Four hoses, 14 to 18 mm thick, have to travel 350 mm with the slider of a spring retractor, and this piece ties them to it. The slider's axis is the datum: it is a 50 mm round bar that comes from behind, with an M12 thread in its end. A conduit holder stands on one side, on two M8 screws 84 mm apart along the travel, and pulls with up to 550 N, 66 mm out from its foot. The other side takes a 3 mm plate with eight M6 screws, in four pairs 33 mm apart and 48 mm high. Below, 65 mm from the axis, a guide bar is fixed by two M8 screws, 24 mm apart along the travel. 400 are made a year.

Screws come in from three sides and bores from both ends, so a solid block is simpler than anything folded or welded. It is sawn from 6061 plate to 90 by 130 by 125 mm, then drilled and tapped on the mill.

The conduit pulls 45 + 66 = 111 mm beside the axis, which makes 61 Nm. The slider therefore enters a 50 mm bore 60 mm deep, and the bore's walls take the tilting instead of the screw. The M12 comes from the front through a 22 mm counterbore and bears on a 20 mm web.

The hoses pass through four 21 mm holes at ±27 and ±42 mm from the axis, one in each corner, which leaves 14 mm of metal to the slider's bore. The holes alone wouldn't tie them: the hoses have 3 to 7 mm of play there and would slip through. Each hose therefore gets a split clamp collar, bored to the hose, 30 mm outside and 10 mm wide, against both end faces, eight in all. The front collar keeps the hose from slipping to the rear, and the rear one from slipping to the front. Even with a hose hard over in its hole, they stay 6 mm clear of the slider. Behind the block they take 10 of the 70 mm in which the hoses turn back toward the conduit when the slider is home. The length of 125 mm gives the four pairs of M6 and the holder's 84 mm pitch their room. All side threads stop short of the bores.

The part in OpenSCAD (millimetres):

```openscad
// Hose head. The slider's axis runs along X at y = -100, z = 252; the slider comes from +X, and +Z is up.

$fn = 96;
eps = 0.01;

HOLDER_PITCH = 84;
SHEET_T = 3;
RETRACTOR = [-100, 252];
SLIDER_D = 50;
SLIDER_X = -370;
HOSE_HEAD_X = [-435, -310];
HOSE_HEAD = [90, 130];
HOSES = [for (y = [-27, 27], z = [-42, 42]) RETRACTOR + [y, z]];
FOOT_W = 50;
GUIDE_BAR = [HOSE_HEAD_X[1] - FOOT_W / 2, 157];
GUIDE_BAR_H = 60;
PITCH = [[6, 1], [8, 1.25]];
CLEAR_12 = 13.5;

SLIDER_BOLT_HEAD = SLIDER_X - 20;
HEAD_SIDE = RETRACTOR[0] - HOSE_HEAD[0] / 2;
HEAD_PLATE_BOLTS = [for (k = [0:3], z = [-24, 24]) [HOSE_HEAD_X[0] + 13 + 33 * k, RETRACTOR[1] + z]];
HEAD_HOLDER = [(HOSE_HEAD_X[0] + HOSE_HEAD_X[1]) / 2, RETRACTOR[1]];  // by this the upper conduit pulls the slider out
HEAD_HOLDER_SIDE = HEAD_SIDE + HOSE_HEAD[0];
HEAD_HOLDER_BOLTS = [for (side = [-1, 1]) HEAD_HOLDER + [side * HOLDER_PITCH / 2, 0]];
GUIDE_BAR_BOLTS = [for (x = [-12, 12]) [GUIDE_BAR[0] + x, RETRACTOR[0]]];

function point(axis, spot, level) =
    axis == "X" ? [level, spot[0], spot[1]] :
    axis == "Y" ? [spot[0], level, spot[1]] :
                  [spot[0], spot[1], level];

module holes(axis, spots, d, start, end) {
    for (spot = spots)
        translate(point(axis, spot, min(start, end)))
            rotate(axis == "X" ? [0, 90, 0] : axis == "Y" ? [-90, 0, 0] : [0, 0, 0])
                cylinder(d = d, h = abs(end - start));
}

// Threaded holes, from the joint to two pitches beyond the bolts' ends.
module tapped(axis, spots, head, joint, d, length) {
    way = sign(joint - head);
    depth = ceil(length - abs(head - joint) + 2 * lookup(d, PITCH));
    holes(axis, spots, d, joint - way * eps, joint + way * depth);
}

difference() {
    translate([HOSE_HEAD_X[0], RETRACTOR[0] - HOSE_HEAD[0] / 2, RETRACTOR[1] - HOSE_HEAD[1] / 2])
        cube([HOSE_HEAD_X[1] - HOSE_HEAD_X[0], HOSE_HEAD[0], HOSE_HEAD[1]]);

    // slider, and its bolt with a counterbore over the head
    holes("X", [RETRACTOR], SLIDER_D, SLIDER_X, HOSE_HEAD_X[1] + eps);
    holes("X", [RETRACTOR], CLEAR_12, SLIDER_BOLT_HEAD - eps, SLIDER_X + eps);
    holes("X", [RETRACTOR], 22, SLIDER_BOLT_HEAD - 60, SLIDER_BOLT_HEAD);

    // the hoses are loose in these: clamp collars against both end faces tie them
    holes("X", HOSES, 21, HOSE_HEAD_X[0] - eps, HOSE_HEAD_X[1] + eps);

    tapped("Y", HEAD_PLATE_BOLTS, HEAD_SIDE - SHEET_T, HEAD_SIDE, 6, 12);
    tapped("Z", GUIDE_BAR_BOLTS, GUIDE_BAR[1] - GUIDE_BAR_H / 2, GUIDE_BAR[1] + GUIDE_BAR_H / 2, 8, 70);
    tapped("Y", HEAD_HOLDER_BOLTS, HEAD_HOLDER_SIDE + 10, HEAD_HOLDER_SIDE, 8, 20);
}
```
